High in the fin of a cargo drone, one rib passes the skins' side load to the spar. It lies level at z 860. x runs forward.

- Fin section there: symmetrical four-digit NACA shape, leading edge x -1381, chord 249, 27 thick, with a blunt trailing edge 3.2 thick. Skins are 1.2 thick and bonded to the rib.
- Spar: upright round tube, 12 in diameter, at x -1472; the rib is threaded on from above.
- A strip that joins the skins fills the nose of the fin back to x -1389.
- The rudder's round nose reaches forward to x -1562 and must turn freely.
- The whole fin carries about 50 N sideways.
- 60 a year.

Fifty newtons over the whole fin is little, so the rib is there mainly to hold the skins at the right distance and tie them to the tube. Birch plywood of 3 mm gives a glue face on each skin and is quickly cut by laser.

The outline follows the fin's section 1.35 mm below its surface: 1.2 for the skin and 0.15 for glue. The rib runs from x -1390 to -1556. In front it stops just behind the joining strip; at the back it leaves about 6 mm to the rudder's nose.

The spar hole is 12.2 mm, a sliding fit that the glue fills. It lies near the thickest part of the section, where the rib is about 24 mm deep, so some 6 mm of wood remains on each side.

The part in FreeCAD (millimetres):

```python
"""Fin rib. x is the drone's own; z = 0 is the middle of the rib's thickness, which lies at z 860 in the drone."""

import math
import FreeCAD as App
import Part
from FreeCAD import Vector

SIDES = (1, -1)  # left, right
WALL = 1.2
PLY = 3
BOND = 0.15  # glue line of methacrylate, which fills up to 1 mm; the fillet beside it is not drawn
ROOM = WALL + BOND  # from the outside of a skin to what is bonded in it
PAST = 1.5
EDGE = 1.6
FIN_ROWS = [
    (552, -1330, -1646, 43, 0, 0, 0), (585, -1336, -1645, 42, 0, 0, 0), (612, -1354, -1643, 31, 0, 0, 0), (640, -1358, -1641, 30, 0, 0, 0),
    (722, -1363, -1637, 29, 0, 0, 0), (833, -1375, -1631, 27, 0, 0, 0),
    (913, -1399, -1627, 24, 0, 0, 0), (981, -1441, -1623, 18, 0, 0, 0), (1020, -1487, -1621, 11, 0, 0, 0), (1035, -1535, -1620, 4, 0, 0, 0),
]
TAIL_SPAR_D = 12
FIN_SPAR_X = -1472
FIN_RIB_Z = 860
RUDDER_X = -1570


def row_at(rows, s):
    """The row at station s, on smooth curves that pass through the given rows and never overshoot them."""
    k = max(0, min(len(rows) - 2, sum(r[0] <= s for r in rows) - 1))
    step = rows[k + 1][0] - rows[k][0]
    t, out = (s - rows[k][0]) / step, []
    for i in range(1, len(rows[0])):
        rates = [(rows[j + 1][i] - rows[j][i]) / (rows[j + 1][0] - rows[j][0]) for j in (max(k - 1, 0), k, min(k + 1, len(rows) - 2))]
        p, q = (2 * a * b / (a + b) if a * b > 0 else 0 for a, b in zip(rates, rates[1:]))
        out.append((1 + 2 * t) * (1 - t) ** 2 * rows[k][i] + t * (1 - t) ** 2 * step * p + t * t * (3 - 2 * t) * rows[k + 1][i] + t * t * (t - 1) * step * q)
    return out


def foil_height(row, f, side):
    """Height of a NACA four-digit section over its chord plane (side 1) or under it (-1), at the share f of the chord."""
    thick, camber, fillet_depth = row[2:5]
    half = 5 * thick * (0.2969 * math.sqrt(f) - 0.126 * f - 0.3516 * f ** 2 + 0.2843 * f ** 3 - 0.1036 * f ** 4) + EDGE * f
    return half + side * camber * (1 - ((f - 0.4) / (0.4 if f < 0.4 else 0.6)) ** 2) + (side < 0) * fillet_depth * (1 - (2 * f - 1) ** 4)


def foil(rows, side):
    def point(s, t):
        row = row_at(rows, s)
        f = t * t * (1.5 - 0.5 * t)
        x, h = row[0] + (row[1] - row[0]) * f, side * (foil_height(row, f, side) - PAST * (1 - t) ** 12) + row[5]
        return Vector(x, s, h)
    return point


def under(surface, side, s, t, depth):
    """The point of section s that lies depth under the surface."""
    along = surface(s + 0.2, t) - surface(s - 0.2, t)
    around = surface(s, min(t + 0.002, 1)) - surface(s, max(t - 0.002, 0))
    inward = Vector(0, -side, 0).cross(around).normalize()
    return surface(s, t) + inward * (depth * min(math.hypot(1, along.dot(inward) / 0.4), 4))


def arch(rows, side, s, depth, count=40):
    """Points from rim to rim, depth under the section at station s. They stop as far short of the trailing edge."""
    surface = foil(rows, side)
    chord = (surface(s, 0) - surface(s, 1)).Length
    end = 1 - (surface(s, 1).x + depth - under(surface, side, s, 1, depth).x) / (1.5 * chord)
    return [under(surface, side, s, end * k / count, depth) for k in range(count + 1)]


def spline(points):
    curve = Part.BSplineCurve()
    curve.interpolate(points)
    return curve.toShape()


def foil_outline(rows, s, depth=ROOM):
    """The outline depth under an aerofoil at station s, laid flat: x along the chord, y across it."""
    a, b = ([Vector(p.x, p.z, 0) for p in arch(rows, side, s, depth)[2:-1]] for side in SIDES)
    return Part.Face(Part.Wire([
        spline(a),
        Part.LineSegment(a[-1], b[-1]).toShape(),
        spline(b[::-1]),
        Part.LineSegment(b[0], a[0]).toShape(),
    ]))


rows = FIN_ROWS
s = FIN_RIB_Z
hinge_x = RUDDER_X
spar_x = FIN_SPAR_X

outline = foil_outline(rows, s + PLY / 2)
rib = outline.translated(Vector(0, 0, -PLY / 2)).extrude(Vector(0, 0, PLY))

back = hinge_x + 14
front = round(row_at(rows, s)[0]) - 9  # the edge strip passes ahead of it
rib = rib.common(Part.makeBox(front - back, 100, 2 * PLY, Vector(back, -50, -PLY)))

result = rib.cut(Part.makeCylinder((TAIL_SPAR_D + 0.2) / 2, 2 * PLY, Vector(spar_x, 0, -PLY)))
Part.show(result)
```
